- Carries a robot's power electronics, under 2 kg in all, and sheds their heat. Origin in the robot's middle, x lengthwise.
- Lies on two cross beams about 400 mm apart; threads M4 at ±222, ±72. Bolt ends come up flush at ±216, ±46.
- It slides in lengthwise between frame sills 246 mm apart. Motor housings, 70 mm across, are fitted afterwards and rise at ±240, ±132.
- Four servo drives at ±140, ±52: two M4 screws each, 100 mm apart along x.
- Power board at -20, -18: four M3 posts on 86 x 100.
- Contactor at -12, 98 (M4, 56 apart) and precharge unit at -76, 102 (M4, 42 apart).
- Battery plug passes through at -12, 57: body 81 x 21 mm, M4 screws 94 apart.
- Cables pass through at -16, -100, in a slot of 82 x 22 mm.
- All screws go in from above; no room for nuts below.
- 40 a year.

With no room for nuts, the sheet itself must hold the threads. At 4 mm an M4 gets 5.7 turns, so I use flat 5052 of that thickness. Aluminium also spreads the drives' heat.

Stiffness follows: 20 N in the middle of a 404 mm span, on a section of (242 - 44)·4³/12 = 1,056 mm⁴ beside the slots, sags it by 0.4 mm.

The plate is 242 mm wide, 2 mm clear of each sill as it slides in. Toward the ends it narrows to 172 mm, which keeps it some 10 mm from the motor housings while it still reaches the beams' screws.

Outline, two slots and the clearance holes are laser-cut. The fourteen M4 and four M3 threads are then drilled and tapped in a jig. Holes of 8 mm clear the ends of the M6 bolts in the beams, so the plate lies flat. There are no bends.

The model, in build123d:

```python
"""Shelf."""

from math import atan2, tan
from build123d import *

PIVOT_X = 240  # middles of the motor housings
CAGE_Y = 133
TUBE = 20
DECK_HANGERS = [(sx * x, sy * 46) for sx in (-1, 1) for x in (216, 262) for sy in (-1, 1)]
SHEET = 4
SHELF_SCREWS = [(sx * 222, sy * 72) for sx in (-1, 1) for sy in (-1, 1)]
SERVO, SERVO_AT = (110, 64, 20), (140, 52)
POWER_BOARD_AT = (-20, -18)
POWER_BOARD_HOLES = (86, 100)
CONTACTOR_AT = (-12, 98)
CONTACTOR_PITCH = 56
BATTERY_SLOT = (-12, 57)
LOW_SLOT = (-16, -100)
PRECHARGE_AT = (-76, 102)
PRECHARGE_PITCH = 42
BATTERY_PLUG_PITCH = 94
SHELF_SLOT = (82, 22)
CLEAR = {3: 3.4, 4: 4.5, 5: 5.5, 6: 6.6}


def rounded(corners, inset=0, on=Plane.XY):
    """A face through corners (u, v) or (u, v, radius), moved inward by inset."""
    spots = [Vector(c[0], c[1]) for c in corners]
    sense = 1 if sum(a.cross(b).Z for a, b in zip(spots, spots[1:] + spots[:1])) > 0 else -1
    turns = []
    for k, corner in enumerate(corners):
        a, b = (spots[k] - spots[k - 1]).normalized(), (spots[(k + 1) % len(spots)] - spots[k]).normalized()
        turn = atan2(a.cross(b).Z, a.dot(b))
        tip = spots[k] + Vector(-a.Y - b.Y, a.X + b.X) * (sense * inset / (1 + a.dot(b)))
        radius = corner[2] - inset * sense * (1 if turn > 0 else -1) if len(corner) > 2 else 0
        leg = max(radius, 0) * tan(abs(turn) / 2)
        turns.append((tip - a * leg, a, tip + b * leg))
    edges = []
    for (start, way, end), after in zip(turns, turns[1:] + turns[:1]):
        if (end - start).length > 1e-6:
            edges.append(Edge.make_tangent_arc(start, way, end))
        if (after[0] - end).length > 1e-6:
            edges.append(Edge.make_line(end, after[0]))
    face = Face(Wire(edges))
    return on.from_local_coords(face if face.normal_at().Z > 0 else -face)


def both_sides(half):
    """An outline that is symmetric about its first axis, from its upper half."""
    return [*half, *[(c[0], -c[1], *c[2:]) for c in half[::-1] if c[1]]]


def grid_of(a, b, at=(0, 0)):
    return [(at[0] + sa * a / 2, at[1] + sb * b / 2) for sa in (-1, 1) for sb in (-1, 1)]


CORNERS = [(-1, -1), (-1, 1), (1, -1), (1, 1)]
SERVO_SCREWS = [(sx * SERVO_AT[0] + s * (SERVO[0] / 2 - 5), sy * SERVO_AT[1]) for sx, sy in CORNERS for s in (-1, 1)]
POWER_BOARD_SCREWS = grid_of(*POWER_BOARD_HOLES, POWER_BOARD_AT)
CONTACTOR_SCREWS, PRECHARGE_SCREWS, BATTERY_PLUG_SCREWS = ([(x + s * pitch / 2, y) for s in (-1, 1)] for (x, y), pitch in
                                                           ((CONTACTOR_AT, CONTACTOR_PITCH), (PRECHARGE_AT, PRECHARGE_PITCH), (BATTERY_SLOT, BATTERY_PLUG_PITCH)))
SHELF_TAPS = {4: SERVO_SCREWS + CONTACTOR_SCREWS + PRECHARGE_SCREWS + BATTERY_PLUG_SCREWS, 3: POWER_BOARD_SCREWS}

half = CAGE_Y - TUBE / 2 - 2
with BuildPart() as shelf:
    with BuildSketch():
        add(rounded(both_sides([(-232, 86, 6), (-198, 86, 6), (-198, half, 6), (198, half, 6), (198, 86, 6), (232, 86, 6)])))
        with Locations(BATTERY_SLOT, LOW_SLOT):
            SlotOverall(*SHELF_SLOT, mode=Mode.SUBTRACT)
        for d, spots in ((CLEAR[4], SHELF_SCREWS), (8, [(x, y) for x, y in DECK_HANGERS if abs(x) < PIVOT_X]), *SHELF_TAPS.items()):
            with Locations(*spots):
                Circle(d / 2, mode=Mode.SUBTRACT)
    extrude(amount=SHEET)

result = shelf.part
```
